Design the rod that carries the push of a gas ram, up to 54 kN, from its aluminium piston to the eye that lifts a combat robot's throwing arm. The piston's face and the end of the eye, which is of steel and 26 mm thick, stand 208 mm apart, and both are tapped M20 x 1.5, 20 mm deep; between them the rod slides 159 mm at about 1 m/s through a bronze bush of 30 mm bore and a polyurethane wiper, and its outer part is exposed to arena dust and debris. At full stroke the ram's two pivots are 527 mm apart; we need one rod a year.

Buckling is checked first. If the ram were nothing but this rod over its full 527 mm, a 29.9 mm steel bar would buckle at π² × 210,000 × 39,200 / 527² = 293 kN, over five times the load. The rod measures 29.9 mm over its chrome, 0.1 mm under the bush's bore; pressing the bush in takes up to half of that, and the rest is running play.

The thrust should not pass through the threads. Each end has a square shoulder beside its M20 x 1.5 stud, and the shoulder bears on the piston or the eye: 54 kN on 319 mm² is 170 MPa, which a strong aluminium piston can take. The shoulder is 28.4 mm across and overhangs the 26 mm eye a little; there it bears on 301 mm² at 180 MPa, which the steel can take. The studs are 17 mm long, so they stop short of the 20 mm threads and the shoulders seat first. A 17.5 mm relief, 3 mm wide, clears the end of each thread.

The rod is turned from heat-treated 42CrMo4 bar, then ground and hard-chromed, since grit and dents on its surface would wear the wiper and bush.

The part in build123d (millimetres):

```python
"""Piston rod."""

from build123d import *

X = Vector(1, 0, 0)
Y = Vector(0, 1, 0)


def heading(degrees):
    """The direction in the robot's centre plane that lies so many degrees above the way to the tail."""
    return X.rotate(Axis.Y, -degrees)


HINGE = Vector(830, 0, 395)
RAIL = 50
KNEE = Vector(380, 0, HINGE.Z + RAIL / 2)  # where the tops of rail and leg meet
SLOPE = 48
DOWN, OUT = heading(180 + SLOPE), heading(90 + SLOPE)  # down the scoop, and square out of its face
EYE_DOWN = 50  # the ram's eye, on the legs' centre line
PLAY = 0.1  # off a shaft that runs in a bush, measured over its plating; pressing the bush in takes up to half of it


def on_scoop(down, y=0, out=0):
    return KNEE + DOWN * down + Y * y + OUT * out


RAM_FOOT = Vector(714, 0, 249)
RAM_EYE = on_scoop(EYE_DOWN, out=-RAIL / 2)
RAM_L = (RAM_EYE - RAM_FOOT).length
CAP_FACE = 60
SPIGOT_L = 12
PISTON_AT = CAP_FACE + SPIGOT_L + 3
PISTON_L = 38
ROD_D = 30
STUD, STUD_L, STUD_RELIEF = (20, 1.5), 17, (17.5, 3)  # M20 x 1.5, with thread lock at both ends
EYE_L = 47
ROD_L = round(RAM_L - EYE_L - PISTON_AT - PISTON_L, 1)


def turned(*profile):
    """A round piece about Z from its half section of (diameter, z) corners."""
    with BuildPart() as piece:
        with BuildSketch(Plane.XZ):
            Polygon(*[(d / 2, z) for d, z in profile], align=None)
        revolve(axis=Axis.Z)
    return piece.part


d, half = ROD_D - PLAY, ROD_L / 2
end = [(d, half - 2), (d - 1.5, half), (STUD_RELIEF[0], half), (STUD_RELIEF[0], half + STUD_RELIEF[1]), (STUD[0], half + STUD_RELIEF[1]), (STUD[0], half + STUD_L - 1.2), (STUD[0] - 2.4, half + STUD_L), (0, half + STUD_L)]

result = turned(*[(d, -z) for d, z in end[::-1]], *end)
```
